In a drone's turbocharged engine bay, cooled charge air passes from one rubber hose to another through a rigid duct.

Datum: the centre of the wide hose's mouth, with z along that hose's axis, out of the mouth.
- Wide hose: bore 70 mm. The duct enters it by 30 mm and is held with a clip.
- Narrow hose, to the throttle: bore 50 mm. It slips over the duct's last 30 mm, which end at 178 mm to the side and 87 mm up. Its axis is turned 105° from z.
- Air at up to 1 bar over ambient and about 70 °C.
- Pressure loss in the turn should be low.
- Vibration is taken by the hoses; the duct has no other support, so it must be light.
- 20 a year.

A tight turn between two different diameters would need a costly core or mould, and 20 a year don't pay for one. Printed in PA12, the duct is one piece without joints.

To keep the loss down, the duct widens before it turns. The bore grows from 66 to 80 mm, which cuts the air's speed by a third and its dynamic pressure by more than half. The arch turns 105° on a 65 mm radius, then a 70 mm taper leads down to the narrow hose.

The wide spigot is 72 mm, so the 70 mm rubber stretches 3 % and grips. The narrow one matches its hose at 50 mm. Both are 30 mm long.

The wall is about 3 mm. At 1 bar the hoop stress in the arch is 0.1 × 40 / 3 = 1.3 MPa, small for PA12 even when warm. The pressure pushes the hoses off with about 400 N at the wide end and 0.1 × π/4 × 50² = 200 N at the narrow one, where nothing is stretched. On smooth spigots only friction would hold them, and a hose that slips off in flight costs the engine its boost. So each spigot has a half-round bead, 1.5 mm high, within its last 4 mm, and the narrow hose gets a clip like the wide one. Both clips sit behind the beads, where 26 mm of each spigot are left for them. Their hold against these forces is still to be tested.

The part in OpenSCAD (millimetres):

```openscad
// Charge duct. Its wide spigot lies below z = 0, in the wide hose; it arches toward -x and tapers to the throttle's hose.

$fn = 180;
eps = 0.01;

TALL_ELBOW_BORE = 70;
DUCT_D = 86;
DUCT_WALL = 3;
DUCT_FLARE = 50;
DUCT_BEND = 65;
DUCT_ANGLE = 105;
DUCT_TAPER = 70;

STRETCH = 1.03;      // of rubber on its seat
ELBOW_STUB = 30;
HOSE_BORE = 50;
BEAD_R = 1.5;        // a half-round bead near each spigot's end; the hose's clip sits behind it
BEAD_INSET = 2.5;
DUCT_ENDS = [round(STRETCH * TALL_ELBOW_BORE), HOSE_BORE];

module annulus(inner, outer) {
    difference() {
        circle(d = outer);
        circle(d = inner);
    }
}

// From the arch's end, along z, to a spigot of that diameter.
module funnel(d, length) {
    skin = [
        [DUCT_D / 2, -eps],
        [DUCT_D / 2, 0],
        [d / 2, length],
        [d / 2, length + ELBOW_STUB]
    ];
    rotate_extrude()
        polygon(concat(
            skin,
            [for (i = [len(skin) - 1 : -1 : 0]) skin[i] - [DUCT_WALL, 0]]
        ));
}

module bead(d) {
    rotate_extrude()
        translate([d / 2, 0])
            circle(r = BEAD_R, $fn = 32);
}

module spigot(d, length) {
    funnel(d, length);
    translate([0, 0, length + ELBOW_STUB - BEAD_INSET])
        bead(d);
}

module arch() {
    rotate([90, 0, 0])
        rotate_extrude(angle = DUCT_ANGLE)
            translate([DUCT_BEND, 0])
                annulus(DUCT_D - 2 * DUCT_WALL, DUCT_D);
}

union() {
    translate([-DUCT_BEND, 0, DUCT_FLARE]) {
        arch();
        rotate([0, -DUCT_ANGLE, 0])
            translate([DUCT_BEND, 0, 0])
                spigot(DUCT_ENDS[1], DUCT_TAPER);
    }
    translate([0, 0, DUCT_FLARE])
        rotate([180, 0, 0])
            spigot(DUCT_ENDS[0], DUCT_FLARE);
}
```
